- A side-hung door that lies flush in an opening 426 wide and 397 high. Three per cabinet, 900 a year.
- Datum: x from the wall on the hinged side, z from mid-height, y = 0 at the shut door's back; the cabinet's front is at y = −16.
- Two bought hinges at z = ±117. Each cup is 34.5 across and 11.5 deep, centred at x = 26.5, with 3.5 mm screws at x = 32.5, 24 above and below its centre. The cup needs at least 3 mm of door in front of it.
- A stop block touches the back near the free edge.
- A grip strip, 9 thick, runs the full height. Its outer side is at x = 391, and it enters the front face by 5.
- Gaps all round must stay between 1 and 5 mm while the room goes from 40 to 65 % humidity.
- The visible faces should match stained hardwood.

Width is the problem. A solid slab 420 wide would move about 0.8 % across the grain, or 3.4 mm, and could close a 3 mm gap. I therefore use 15 mm plywood with solid lippings, veneered on both faces to 16 mm. It keeps its width, and the equal veneers keep it flat.

At 420 × 391 the door has 3 mm all round. The cup bores are 35 across and 12.5 deep, which gives the cups 1 mm of depth to spare and leaves 3.5 mm in front. Screw pilots 13.5 deep stop 2.5 mm short of the face.

The groove for the grip is 9.2 wide and 5 deep. It runs out at both ends, so the router needs no stopped cut and the strip can be full length. The edges of both faces are rounded to 1.5 mm. Outline, groove and bores are all face work on the router.

CAD program (FreeCAD, mm):

```python
"""Door. Veneer upright; x runs from the carcass side, and the back lies on y = 0."""

import FreeCAD as App
import Part
from FreeCAD import Vector

WIDTH = 900
HEIGHT = 1800
BASE_H = 132
PANEL = 16
ROWS = 4
EASE = 1.5  # radius of the outer edges; the others are broken by sanding
FIT = 0.2  # play in glued grooves
INNER_X = WIDTH / 2 - PANEL
FLOOR_Z = BASE_H + PANEL
INNER_H = HEIGHT - PANEL - FLOOR_Z
SIDE_H = INNER_H + PANEL
ROW_PITCH = SIDE_H / ROWS
CUBBY_W, CUBBY_H = INNER_X - PANEL / 2, ROW_PITCH - PANEL
HINGE_PILOT = (2.5, 13.5)
GAP = 3
FRONT_W, DOOR_H = CUBBY_W - 2 * GAP, CUBBY_H - 2 * GAP
PULL_STEM = 9
PULL_INSET = 32  # from the door's free edge
PULL_LET_IN = 5
HINGE_Z = [-117, 117]
CUP_D = 35
CUP_BORE = 12.5
CUP_X = 26.5
CUP_SCREWS = [(32.5, -24), (32.5, 24)]


def bores(points, d, depth):
    """Cylinders that reach into the back, at (x, z) points."""
    return [
        Part.makeCylinder(d / 2, depth, Vector(x, 0, z), Vector(0, -1, 0))
        for x, z in points
    ]


DOOR_PULL_X = GAP + FRONT_W - PULL_INSET

door = Part.makeBox(FRONT_W, PANEL, DOOR_H, Vector(GAP, -PANEL, -DOOR_H / 2))
outer_edges = [e for e in door.Edges if abs(e.tangentAt(e.FirstParameter).y) < 0.5]
door = door.makeFillet(EASE, outer_edges)
pull_groove = Part.makeBox(
    PULL_STEM + FIT,
    2 * PULL_LET_IN,
    DOOR_H,
    Vector(DOOR_PULL_X - PULL_STEM - FIT / 2, -PANEL - PULL_LET_IN, -DOOR_H / 2),
)
door = door.cut(
    [pull_groove]
    + bores([(CUP_X, z) for z in HINGE_Z], CUP_D, CUP_BORE)
    + bores([(x, z + dz) for z in HINGE_Z for x, dz in CUP_SCREWS], *HINGE_PILOT)
)

result = door
Part.show(result)
```
